The piston rod of a small air press pulls a link through a fork, and this pin is the joint between them. The fork is 10 mm wide over its outer faces, with a 6.1 mm slot and 6.00 mm eyes. The link is 6 mm thick, with an eye of 6.03 mm, and swings through 17° on every stroke, up to 25 times a minute. The load reaches 3.5 kN in either direction. The joint travels between two fixed plates, each 7.65 mm from the fork's middle, and must come apart for service. It is greased at assembly and oiled daily. One is fitted per press, 1,000 a year.

Wear and bearing pressure decide the material. In the link the pressure is 3,500 / (5.97 × 6) = 98 MPa. It is highest in the fork's side next to the head, where the undercut leaves 1.15 mm: 1,750 / (5.97 × 1.15) = 255 MPa. The pin is therefore 42CrMo4, turned, hardened to 48 HRC and ground. Shear is mild: 3,500 N over two sections of 28 mm² is 63 MPa.

The diameter is 5.97 mm, which gives 0.03 mm of play in the fork and 0.06 mm in the link. A head 1.2 mm thick holds one end. The other has a 5 mm groove for an E-clip, set 0.2 mm beyond the fork so that the clip goes on without force. The pin then ends 7.15 mm from the middle, 0.5 mm short of the fixed plate.

A shallow undercut beneath the head gives the grinding wheel its run-out. Both ends are chamfered by 0.3 mm.

CAD program (build123d, mm):

```python
"""Clevis pin."""

from build123d import *

SMALL_CLIP = 5
PIN_PLAY = 0.03
EDGE = 0.3
LINK_PIN_D = 6
CLEVIS_W = 10
PIN_HEAD_T, PIN_HEAD_RIM, PIN_END, PIN_END_PLAY, CLIP_GROOVE_W = 1.2, 1.25, 1.2, 0.2, 0.75
UNDERCUT_W, UNDERCUT = 0.8, 0.15  # the grinding wheel runs out under each pin's head
CLEVIS_PIN_SIZES = (LINK_PIN_D, CLEVIS_W, SMALL_CLIP)  # hole, grip and clip
UP = (Align.CENTER, Align.CENTER, Align.MIN)
DOWN = (Align.CENTER, Align.CENTER, Align.MAX)


def ring(outside, bore, length, align=UP):
    with BuildPart(mode=Mode.PRIVATE) as part:
        Cylinder(outside / 2, length, align=align)
        Hole(bore / 2)
    return part.part


def pin_length(grip):
    return grip + PIN_END_PLAY + CLIP_GROOVE_W + PIN_END


def headed_pin(d, grip, clip, steps=()):
    """The head stands on z = 0, with any thicker steps under it; the groove for a DIN 6799 clip lies past the grip."""
    steps = [*steps, (d, Vector(), pin_length(grip))]
    neck = steps[0][0]
    with BuildPart(mode=Mode.PRIVATE) as part:
        Cylinder(neck / 2 + PIN_HEAD_RIM, PIN_HEAD_T, align=UP)
        for hole, centre, reach in steps:
            with Locations(centre):
                Cylinder((hole - PIN_PLAY) / 2, reach, align=DOWN)
        ends = part.edges().filter_by(GeomType.CIRCLE).sort_by(Axis.Z)
        chamfer([ends[0], ends[-1]], EDGE)
        add(ring(neck, neck - 2 * UNDERCUT, UNDERCUT_W, DOWN), mode=Mode.SUBTRACT)
        with Locations((0, 0, -grip - PIN_END_PLAY)):
            add(ring(d, clip, CLIP_GROOVE_W, DOWN), mode=Mode.SUBTRACT)
    return part.part


result = headed_pin(*CLEVIS_PIN_SIZES)
```
